Two short levers on the side of a dividing head work its spindle lock and its locking pin. Each lever is a shaft with a handle screwed into it. This is the handle, the same for both.

- Each shaft ends in a cone with an M6 thread, 10 mm deep, square to the cone's surface. The mouth of the thread is 7.1 mm from the shaft's axis, and the handle leans 18 degrees away from the body.
- The cone's sloping side is 11.6 mm long, and the handle must seat on it.
- The lock needs 2.3 N m at the shaft, with no more than 100 N from the hand.
- It should survive 100 N at its very end.
- Hands are oily, and coolant splashes it.
- With two to a head, 3,000 are needed each year.

The handle is a turned bar 35 mm long with a threaded stud. Leaning 18 degrees, its end comes 7.1 + 35 x cos 18 = 40 mm from the shaft's axis. A hand pressing 35 mm out needs 2.3 / 0.035 = 66 N for the lock, well under the limit.

The grip is 9.5 mm thick with a 3 mm radius at the end, so nothing sharp meets the palm. Toward the shaft it tapers to 7.5 mm, which sits within the cone's 11.6 mm side.

The M6 stud is 8 mm long. Next to the shoulder it has a neck 4.7 mm thick and 1.6 mm long, so the thread runs out cleanly and the shoulder can pull up tight. That neck is the weakest place. With 100 N at the end it sees 100 x 36.6 / 10.2 = 360 MPa, where mild steel of 235 MPa would bend. I therefore use 42CrMo4, blackened.

The model, in CadQuery:

```python
"""Lever handle."""

import cadquery as cq

HANDLE_D, HANDLE_ROOT_D, HANDLE_L, HANDLE_TAPER = 9.5, 7.5, 35, 22
STUD_D = 6
STUD_L = 8
STUD_NECK_D = 4.7
STUD_NECK_L = 1.6

handle = (
    cq.Workplane("XZ")
    .polyline([
        (0, -STUD_L),
        (STUD_D / 2, -STUD_L),
        (STUD_D / 2, -STUD_NECK_L),
        (STUD_NECK_D / 2, -STUD_NECK_L),
        (STUD_NECK_D / 2, 0),
        (HANDLE_ROOT_D / 2, 0),
        (HANDLE_D / 2, HANDLE_TAPER),
        (HANDLE_D / 2, HANDLE_L),
        (0, HANDLE_L),
    ])
    .close()
    .revolve(360, (0, 0, 0), (0, 1, 0))
    .faces(">Z").edges().fillet(3)
    .faces("<Z").edges().chamfer(0.7)
)

result = handle
```
